Sixteen countersunk screws and a 4 mm slot show on the collar where two links of a robot arm meet. Please cover them against dust and splashes.

The seat is a cylinder, Ø143 and 10.5 mm long, measured back from the collar's end. At its far end lies a plastic hoop, Ø147. At two of the three seams a housing of Ø149 begins 0.5 mm beyond the collar's end; it turns, so the cover mustn't reach across. At the third a fixed tube of Ø142 follows. It may stand up to 2 mm proud of the hoop.

A fitter must be able to push it aside by hand onto that housing or tube to reach the screws, and put it back many times, without tools or glue. People touch the arm, so no hard edges. Three to a robot, 300 a year.

An elastic ring does all of this without a fastener. I cut it from extruded EPDM tube, which stands up to ageing and repeated stretching; 300 a year then need no mould.

The tube is Ø147 outside with a 3 mm wall, so the ring's bore is Ø141. On the Ø143 seat it is stretched by 1.4%, enough to lie snug over screw heads and slot. Rolled aside onto the Ø149 housing it stretches by 5.7%, easy by hand.

Its length is the seat's, 10.5 mm. It meets the hoop at one end and stops level with the collar at the other, clear of the turning housing.

Once stretched, the ring stands about 1 mm proud of the hoop. A thinner wall would lie flush but would give less cushion over the screws.

The model, in CadQuery:

```python
"""Large band."""

import cadquery as cq

BAND_T = 2
STRETCH = 1

r = 73.5
collar = 14
hoop = 3.5
collar_r = r - BAND_T

result = (
    cq.Workplane("XY")
    .workplane(offset=hoop - collar)
    .circle(r)
    .circle(collar_r - STRETCH)
    .extrude(collar - hoop)
)
```
